- Insulates one bare side of a cooled aluminium block that holds reagent vials.
- The side is flat, 164 long and 52 high; its upright edges are rounded by 5.
- The block stays 14 K below the room, which may be at 25 °C and 50 % humidity. The dew point is then 14 °C, and the side shouldn't drip on what lies below.
- Steel shelves for sample tubes stand 3.5 in front of the side. A plate lies on the block's top, level with the upper edge, and the block rests on a cold plate.
- A 4 mm plastic jacket covers the block's other three sides. Its two ends are 164 apart and stand 2 proud of this side.
- No load; the block is lifted out by hand for cleaning.
- 400 a year.

Bare metal at 11 °C would sweat, since the dew point is 14. There is room for 3.5 mm, so I use 3 mm foam and keep half a millimetre off the shelves.

That is enough. With about 0.083 m²K/W for the foam and 0.125 for still air, the outer face sits 8.4 K under the room, near 16.6 °C, and stays dry. The leak through this side falls from about 1 to 0.6 W.

The piece is a plain rectangle, 165 x 52, cut from sheet by laser. It is glued to the flat between the block's rounded edges, which is 154 long. If it ended there, those edges would stay bare, and at 11 °C they would sweat. So it bridges both edges and presses lightly against the jacket's ends, by half a millimetre at each, which keeps the room's air off the metal there. Half a millimetre free at top and bottom would keep it from being pinched when the block is set down, but these two strips would be bare and sweat as well. So it is as high as the side; a light pinch does soft foam no harm.

CAD program (FreeCAD, mm):

```python
"""Rack foam. Covers the whole of the block's side toward the sample tubes, and bridges its rounded edges.

Drawn lying down, about the middle of that side: x runs along it, y up it, and z = 0 is the glued face.
"""

import FreeCAD as App
import Part
from FreeCAD import Vector

SIDE_FOAM_T = 3
CORE = (98, 164, 52)
FOAM_SQUEEZE = 1  # so much longer than the room between the jacket's ends


def brick(size, z=0):
    return Part.makeBox(size[0], size[1], size[2], Vector(-size[0] / 2, -size[1] / 2, z))


foam = brick((CORE[1] + FOAM_SQUEEZE, CORE[2], SIDE_FOAM_T))

result = foam
Part.show(result)
```
